When a robot vacuum's dust bin is dropped into its well, the clean-air port in its rear wall must seal against the same port in the well by itself. Both ports are slots 74 mm long and 8 mm high with round ends. The well has a recess round its port, 0.9 mm deep and 82.6 mm wide, open at the top; the bin's wall stands 0.4 mm off the well, so 1.3 mm is left between them. The seal stays in the well while the bin slides past it at every emptying, and the owner should hardly feel it. Suction reaches 8,000 Pa. The air has been through the filter but may be damp. One per robot, 300,000 a year.

The gap is small and varies with the moulded walls, and the bin must drop in without force. A soft foam copes with both better than solid rubber, which would need far more force for the same squeeze.

The foam is 2 mm thick and is pressed to 1.3 mm, about a third. That leaves some squeeze if the walls stand a few tenths further apart. The inside follows the port exactly, so nothing narrows the air's way. The band is 3.5 mm wide all round, which makes the ring 81 × 15 mm and leaves 0.8 mm at each end of the recess.

The recess places the ring, with 1.1 mm of foam standing out of it before the bin arrives. Its lower edge stops the ring when the bin goes in, but its open top can't when the bin is lifted out. So the foam has an adhesive back, which holds the ring to the well. As the ring is flat and has one thickness, it is cut from sheet on a steel-rule die, with no mould.

CAD program (build123d, mm):

```python
"""Outlet gasket."""

import math
from build123d import *

DRAFT = 0.6


def wrap(*circles):
    """A band drawn counter-clockwise round circles (x, y, r); it passes behind those with a negative radius."""
    def wire(grow=0):
        cs, runs = [(Vector(x, y), r + grow) for x, y, r in circles], []
        for (a, ra), (b, rb) in zip(cs, cs[1:] + cs[:1]):
            d = b - a
            lean = (ra - rb) / d.length
            n = d.normalized() * lean + Vector(d.Y, -d.X).normalized() * (math.sqrt(1 - lean * lean) if abs(lean) < 1 - 1e-9 else 0)
            runs.append((n, a + n * ra, b + n * rb))
        edges = []
        for (c, r), (n0, _, p0), (n1, p1, p2) in zip(cs, runs[-1:] + runs[:-1], runs):
            sweep = math.degrees(math.atan2(n0.cross(n1).Z, n0.dot(n1))) % 360 - (360 if r < 0 else 0)
            edges.append(Edge.make_three_point_arc(p0, c + n0.rotate(Axis.Z, sweep / 2) * r, p1))
            edges += [Edge.make_line(p1, p2)] if (p1 - p2).length > 1e-3 else []
        return Wire(edges)
    return wire


def slot(a, b, width):
    return wrap((*a, width / 2), (*b, width / 2))


def stepped(outline, *levels, on=Plane.XY):
    """A ruled solid through the outline at (height, grow)."""
    return Solid.make_loft([outline(grow).moved(on.location * Pos(0, 0, z)) for z, grow in levels], ruled=True)


def prism(outline, z0, z1, draft=0.0, grow=0.0, on=Plane.XY):
    """The outline extruded from z0 to z1, narrowing by the draft."""
    if draft:
        return stepped(outline, (z0, grow), (z1, grow - lean(z1 - z0, draft)), on=on)
    return Solid.extrude(Face(outline(grow)).moved(on.location * Pos(0, 0, z0)), on.z_dir * (z1 - z0))


def lean(height, draft=DRAFT):
    return abs(height) * math.tan(math.radians(draft))


def many(outlines):
    return [outlines] if callable(outlines) else list(outlines)


def pad(outlines, z0, z1, draft=DRAFT, grow=0.0, on=Plane.XY):
    """Extrusion feature; low walls need no draft."""
    add([prism(o, z0, z1, draft * (abs(z1 - z0) > 2.9), grow, on) for o in many(outlines)])


def pocket(outlines, z0, z1, draft=DRAFT, grow=0.0, on=Plane.XY):
    """Cut feature, from its mouth at z0 to its floor at z1."""
    add([prism(o, z0, z1, draft * (abs(z1 - z0) > 2.9), grow, on) for o in many(outlines)], mode=Mode.SUBTRACT)


OUTLET = slot((-18, 76), (48, 76), 8)
GASKET_WIDTH = 3.5
GASKET_T = 2
port = OUTLET

with BuildPart() as foam:
    pad(port, 0, GASKET_T, grow=GASKET_WIDTH)
    pocket(port, 0, GASKET_T)

result = foam.part
```
